A photocell that finds the top of a growing stack of sacks must hang 405 mm below the underside of a steel beam, looking level across the pallet. It is fixed by two M4 screws, one above the other, 387 and 423 mm below the beam, which reach 7 mm past its 18 mm thick body; close under the beam a running chain passes 22 mm to one side of the screws' line, and the edge of a folded cover lies 15 mm to the other side. The photocell weighs 50 g, but someone clearing a burst sack may pull on it with 300 N in any level direction; 40 are needed a year.

The gap between chain and cover is 37 mm, so whatever hangs there must be narrow. I make it 20 mm wide, centred on the screws, which leaves 12 mm to the chain and 5 mm to the cover.

A narrow strip has to find its strength in thickness. With 12.7 mm plate, a 300 N pull at the photocell bends the root with 300 x 405 / 538 mm³ = 226 MPa, and a slanting pull brings about 270 MPa to one corner. Ordinary S235 would yield, so I take S355.

The strip is 433 mm long: 405 mm down to the photocell's centre and 28 mm beyond, enough to back the lower screw. Both holes are tapped M4 right through, and the screws' 7 mm of thread fits easily. Laser cutting gives the outline and the holes' places in one go. The upper end is welded square to the beam, and the strip is painted with the frame.

CAD program (OpenSCAD, mm):

```openscad
// Sensor strip. x points down from the photocell's centre; the beam's underside is at x = -405.

$fn = 96;

eps = 0.01;

T12 = 12.7;
SENSOR_HOLES = [[-18, 0], [18, 0]];
HEIGHT = 2800;
TOP_BEAM = [100, 150, 6];
BEAM_UNDER = HEIGHT - TOP_BEAM[1];
STACK_EYE_Z = 2245;

module oblong(x0, x1, y0, y1, radius) {
    offset(r = radius)
        translate([x0 + radius, y0 + radius])
            square([x1 - x0 - 2 * radius, y1 - y0 - 2 * radius]);
}

// A flat piece on z = 0; holes of diameter d are at the spots.
module plate(thickness, d, spots) {
    difference() {
        linear_extrude(height = thickness)
            children();
        for (spot = spots)
            translate([spot[0], spot[1], -eps])
                cylinder(d = d, h = thickness + 2 * eps);
    }
}

module sensor_strip() {
    plate(T12, 4, SENSOR_HOLES)
        oblong(STACK_EYE_Z - BEAM_UNDER, 28, -10, 10, 1);
}

sensor_strip();
```
